Distances in mm from the hinge axis, lid shut.

- Carries the lid of a floor robot and stops it at 104° open.
- Lid: ABS underside 2.2 above the axis; two locating ribs 12.2 apart, from 10.5 to 25.5 behind it.
- A bin top, 1.0 above the axis, begins 18.9 behind it.
- Fixed panel: rear edge 6.2 behind the axis, with its upper corner 4.5 above. The lid must swing round this corner.
- Stop: a face 0.6 above the axis, from 2.6 to 6.2 behind it.
- Saddles: slots 3.85 wide, from 6.4 to 9.4 to each side of the middle, closed from above.
- Room: 12.8 wide in the deck, 13 deep below the axis.
- Under the left one of the lid's two hinges lies a motor 27.7 thick, its axis 13.4 ahead of the hinge axis and 21.4 below it. It swings with the cleaning head, and lies 0.7 further back when the robot is lifted. The arm must clear it.
- Worst load: 1.2 N m against the stop, when someone pushes the open lid until the robot tips.
- 300,000 a year.

A straight arm would strike the fixed panel, whose corner lies 7.66 mm from the axis. The arm is therefore a gooseneck with an inner radius of 8.2 mm, which swings round that corner. Its outer radius of 12.6 mm just fits the depth below. Toward the motor, which that radius would strike, the outer corner is cut back; this leaves 0.9 mm, and 0.45 mm with the robot lifted.

ABS lets the foot be welded to the ABS lid. The foot is 1.15 mm thick, because the bin's top leaves only 1.2.

The open arm meets the stop with a flat on its spoke. Only 6.2 mm of lever is available there, so 1.2 N m makes 194 N. The spoke, 4.2 mm deep and 12 mm wide, sees 6 × 1,200/(12 × 4.2²) = 34 MPa. The two pins, 3.6 mm thick, see about 36 MPa. Where the spoke turns into the neck, the 8.2 mm radius alone would leave only 3.2 mm between the inner corner and the sloping outer face, which would make 6 × 1,200/(12 × 3.2²) = 59 MPa. ABS yields at about 40, so the arm would give way there at about 0.8 N m, before the robot tips.

That inner corner is therefore filled: with the lid open, the neck's inner face rises straight up 6.7 mm behind the axis, from the flat to where it meets the 8.2 mm radius. This leaves 0.5 mm to the fixed panel, from which the face moves away as the lid shuts, and makes the corner at least 4.2 mm deep, so it sees no more than the spoke's 34 MPa. The robot tips first, but with little reserve.

The pins are in one with the arm and 3 mm long. The mould parts in the arm's middle, so both sides draw freely.

The part in build123d (millimetres):

```python
"""Lid hinge, drawn shut about its axis: X points forward, Y up. TOP_UNDER, HINGE_Z and FOOT_Z are heights above the floor."""

import math
from build123d import *

DRAFT = 0.6  # degrees, on faces over 3 mm high that are given no draft of their own; the neck has 0.55
TOP_UNDER = 57.2
HINGE_Z = 55
HINGE_W = 12
LID_OPEN = 104
HINGE_PIN = 3.6
HINGE_STOP = 0.6
FOOT_Z = 56.05


def polar(r, angle):
    return r * math.cos(math.radians(angle)), r * math.sin(math.radians(angle))


def disc(d, x=0, y=0):
    return Pos(x, y) * Face(Wire.make_circle(d / 2))


def path(*points):
    """A closed outline of lines; a point in a list of its own is the middle of an arc."""
    edges, here, through = [], points[0], None
    for point in (*points[1:], points[0]):
        if isinstance(point, list):
            through = point[0]
            continue
        edges.append(Edge.make_three_point_arc(here, through, point) if through else Edge.make_line(here, point))
        here, through = point, None
    return Face(Wire(edges))


def prism(outline, z0, z1, draft=None):
    """The outline, true to size at z0, drawn to z1 and narrowing by the draft."""
    draft = DRAFT * (abs(z1 - z0) > 3.01) if draft is None else draft
    solids = []
    for face in outline.faces():
        solid = Solid.extrude(Pos(Z=z0) * face, (0, 0, z1 - z0))
        if draft:
            sides = [f for f in solid.faces() if abs(f.normal_at().Z) < 0.5]
            solid = solid.draft(sides, Plane((0, 0, z0), z_dir=(0, 0, z1 - z0)), draft)
        solids.append(solid)
    return solids[0] if len(solids) == 1 else Compound(solids)


def rounds(points, d, z0, z1, draft=None):
    one = prism(disc(d), z0, z1, draft)
    return [Pos(*point) * one for point in points]


def pad(outline, z0, z1, draft=None):
    add(prism(outline, z0, z1, draft))


def bosses(points, d, z0, z1, draft=None):
    add(rounds(points, d, z0, z1, draft))


O = [(0, 0)]


def spot(frame, x=0, y=0, z=0):
    return tuple((frame * Pos(x, y, z)).position)


inner, outer, hub, lid, foot = 8.2, 12.6, 2, TOP_UNDER - HINGE_Z, FOOT_Z - HINGE_Z
opened = lambda x, z: spot(Rot(Z=LID_OPEN), x, z)[:2]  # a point, given where it stands when the lid is open
flat = lambda r: opened(-math.sqrt(r ** 2 - HINGE_STOP ** 2), HINGE_STOP)  # this side of the spoke meets the stop
rise = 6.7  # behind the axis: with the lid open, the neck's inner face goes straight up here, which fills the corner at the spoke
neck = path((-26, lid), (-26, foot), (-16, foot), polar(outer, 190), [polar(outer, 235)], polar(outer, 277), opened(-9.3, -3.6), opened(-5.5, -3.6),
            opened(*polar(hub, -73)), [opened(0, hub)], flat(hub), opened(-rise, HINGE_STOP), opened(-rise, math.sqrt(inner ** 2 - rise ** 2)),
            [polar(inner, 230)], (-inner, 0), (-inner, lid))
with BuildPart() as hinge:  # a gooseneck; Z is the hinge's axis
    for side in (1, -1):
        pad(neck, 0, side * HINGE_W / 2, 0.55)
        bosses(O, HINGE_PIN, side * HINGE_W / 2, side * (HINGE_W / 2 + 3))

result = hinge.part
```
